- Holds the front lens of a stage spotlight and slides 107 mm along the beam when a hand pushes its knob.
- Datum: beam axis at the lens seat; x forward, y left, z up.
- Lens: 130 mm across, 0.33 kg, flat rim 4 mm thick with a 3 mm land round its domed front. Spring clips hold it, each by an M3 screw 7 mm outside the lens edge.
- Two bushes, bodies 14 mm, collars 18 mm, at y = -80, z = ±38. Their necks take a sheet up to 2.3 mm.
- Knob: M6 stud along y at x = 16, z = 0, through a slotted wall with its inner face at y = -99.8. A 1.6 mm pad goes between.
- A fixed power supply fills y above 68.8, z = ±40.5, along the whole stroke.
- Shell ports come to z = ±83 near y = ±56. Inside, the shell measures 215.6 x 181.6 mm at its corner profiles, with 52.8 mm radii. Its front plate, 38 mm or more ahead of the lens seat, has a 125 mm opening.
- Push up to 20 N. Stray light must not pass round the lens.
- 1,500 a year.

The plate has three jobs: lens seat, slide and light baffle. One piece of 2 mm DC01 steel does the first two and part of the third, laser-cut, bent once and coated black. It fits the bush necks with room for the coat.

The baffle is 176 x 164 mm, 1 mm clear of the ports. Elsewhere the shell stays open round it, by 9 mm at the covers and about twice that at the corners. Light that slips through straight from the 90 mm lens behind is spreading outward, so it strikes the front plate, whose opening is smaller than this lens. What the shell's walls throw back can still get out; the plate doesn't stop that, so it misses the brief's need. Its outline must grow until it follows the shell's walls, ports and cover ledges 1 mm away, with reliefs beside the flange's bend. A look in a dark room must then show whether the slit that is left still passes light. Its rounded corners would leave under 1 mm outside the bush holes, so a pad widens the plate there to y = -92.

The lens rim sits on the rear face and its dome passes through a 124.6 mm hole. The notch for the power supply clears it by 2 mm and leaves a 4.5 mm web beside the lens hole, the narrowest place. Clip points at 60, 180 and 300 degrees avoid the notch; one at 0 degrees would fall into it.

A 28 mm high flange bends forward at the right, its outer face one pad's thickness from the wall. The sheet is too thin for threads, so its 8.7 mm hole takes an M6 clinch nut, and 4.2 mm holes take M3 ones for the clips.

The part in FreeCAD (millimetres):

```python
"""Zoom carrier. The origin is the brief's, but x here is the brief's y (left), y its z (up) and z its x (forward)."""

from math import cos, radians, sin
import FreeCAD as App
import Part
from FreeCAD import Vector

CLINCH = {3: (4.2, 6.3, 1.5), 4: (5.4, 7.9, 2), 6: (8.7, 11, 4)}  # self-clinching nuts: hole, body, height


def polar(r, angle):
    return r * cos(radians(angle)), r * sin(radians(angle))


plate_t, skin_t = 2, 1.2  # this sheet; the slotted wall
recess_y = 101
panel_y = recess_y - skin_t
washer_t = 1.6
frame_w = 176
frame_h = 164
frame_r = 45
supply_size = (232, 81, 31)
lens_d = (90, 130)
lens_land = 3
knob_ahead, lens_clips = 16, (60, 180, 300)
rods = [(-80, -38), (-80, 38)]
bush_d = 14
clip_hole = 7


def rounded_plate(width, height, radius):
    box = Part.makeBox(width, height, plate_t, Vector(-width / 2, -height / 2, 0))
    corners = [e for e in box.Edges if e.BoundBox.ZLength > plate_t / 2]
    return box.makeFillet(radius, corners)


d = lens_d[1]

y = washer_t + plate_t / 2 - panel_y

plate = rounded_plate(frame_w, frame_h, frame_r)  # it also stops stray light
plate = plate.fuse(
    rounded_plate(60, 2 * rods[1][1] + 24, 12).translated(Vector(rods[0][0] + 18, 0, 0))
)
plate = plate.cut(  # passes the power supply
    rounded_plate(supply_size[2] + 4, supply_size[1] + 4, 2).translated(
        Vector(panel_y - supply_size[2] / 2, 0, 0)
    )
)
plate = plate.cut(Part.makeCylinder(d / 2 - lens_land + 0.3, plate_t))
for rod in rods:
    plate = plate.cut(Part.makeCylinder((bush_d + 0.3) / 2, plate_t, Vector(*rod, 0)))
for a in lens_clips:
    plate = plate.cut(
        Part.makeCylinder(CLINCH[3][0] / 2, plate_t, Vector(*polar(d / 2 + clip_hole, a), 0))
    )

# Sheet bent up at the edge; the inside radius is one thickness
back, front = y - plate_t / 2, y + plate_t / 2
bend_x, bend_z = front + plate_t, 2 * plate_t
bracket_w = 28


def point(x, z):
    return Vector(x, -bracket_w / 2, z)


def bend(radius):
    ends_and_middle = [polar(radius, a) for a in (270, 225, 180)]
    return Part.Arc(*[point(bend_x + u, bend_z + v) for u, v in ends_and_middle]).toShape()


flat = Part.makePolygon([
    point(bend_x, plate_t),
    point(-frame_w / 2, plate_t),
    point(-frame_w / 2, 0),
    point(bend_x, 0),
])
upright = Part.makePolygon([
    point(back, bend_z),
    point(back, knob_ahead + 11),
    point(front, knob_ahead + 11),
    point(front, bend_z),
])
profile = Part.Wire(flat.Edges + [bend(2 * plate_t)] + upright.Edges + [bend(plate_t)])
bracket = Part.Face(profile).extrude(Vector(0, bracket_w, 0))
knob_hole = Part.makeCylinder(
    CLINCH[6][0] / 2, 2 * plate_t, Vector(y - plate_t, 0, knob_ahead), Vector(1, 0, 0)
)

result = plate.fuse(bracket).cut(knob_hole).removeSplitter()
Part.show(result)
```
